- Takes cold refrigerant gas from an evaporator to a four-way fitting on the way to the compressor.
- Coordinates in mm: x outward from the cabinet's middle, y from its rear, z from the floor.
- Evaporator socket: faces +y, mouth at (92, 74, 624), 8 deep, bore 12.8.
- Fitting's socket: faces up, mouth at (20, 150, 588), 8 deep, bore 12.8.
- A sensor well, 28 long, will be brazed on top of the pipe from y 77 to 105.
- Foam 6 thick goes round the pipe. The roof is at z 659.
- Gas: 0.018 kg/s at 26.6 kg/m³. It carries oil that must keep moving.
- 16 bar at a warm standstill.
- Annual need: 3,000.

Gas speed sets the tube. In 12.7 × 0.8 copper the bore is 11.1, and the gas moves at 0.018 / 26.6 / 96.8 mm² = 7 m/s, brisk enough to carry oil. The next size down, 9.5, would double the speed and waste suction pressure.

The route follows the axes of its sockets: 84 forward, 72 sideways, 44 down. Two right-angle bends of radius 20 join these legs. The first leg is straight up to y 130, so the sensor well lies on it fully. After the second bend 24 remain straight, of which 8 enter the socket and 16 leave room for the torch.

The bends' outer wall thins to about 0.6. At 16 bar this means 1.6 × 12.7 / (2 × 0.6) = 17 MPa. With its foam the pipe ends well under the roof.

The part in FreeCAD (millimetres):

```python
"""Suction pipe."""

import FreeCAD as App
import Part
from FreeCAD import Vector
from math import sqrt

Z = Vector(0, 0, 1)
EVAP_X = 115
EVAP_Y = 12
EVAP_Z = 540
EVAP_PORTS = (46, 168)
PLATE_PITCH = 2
PLATES = 20
COVER_T = 2
NOZZLE_L = 18
PACK = COVER_T + PLATES * PLATE_PITCH
EVAP_FRONT = EVAP_Y + PACK + COVER_T
GAS_X = EVAP_X - EVAP_PORTS[0] / 2
HIGH_Z = EVAP_Z + EVAP_PORTS[1] / 2
SUCTION = (12.7, 0.8, 20)  # diameter, wall, bend radius
SOCKET = 8
CROSS_STOP = 8
CROSS = Vector(20, 150, 572)


def pipe(size, *points):
    """A bent tube through its corners, which are all square."""
    d, wall, radius = size
    edges = []
    start = points[0]
    for before, corner, after in zip(points, points[1:], points[2:]):
        u = (corner - before).normalize()
        v = (after - corner).normalize()
        bend_start = corner - u * radius
        bend_middle = corner + (v - u) * (radius * (1 - 1 / sqrt(2)))
        bend_end = corner + v * radius
        edges.append(Part.LineSegment(start, bend_start).toShape())
        edges.append(Part.Arc(bend_start, bend_middle, bend_end).toShape())
        start = bend_end
    edges.append(Part.LineSegment(start, points[-1]).toShape())
    path = Part.Wire(edges)

    def rod(r):
        """A solid round bar along the path."""
        profile = Part.Wire(Part.Circle(points[0], points[1] - points[0], r).toShape())
        return path.makePipeShell([profile], True, False)

    return rod(d / 2).cut(rod(d / 2 - wall))


NOZZLE_Y = EVAP_FRONT + NOZZLE_L - SOCKET

# size, then the corners in the way of the flow
result = pipe(SUCTION, Vector(GAS_X, NOZZLE_Y, HIGH_Z), Vector(GAS_X, CROSS.y, HIGH_Z),
              Vector(CROSS.x, CROSS.y, HIGH_Z), CROSS + Z * CROSS_STOP)
Part.show(result)
```
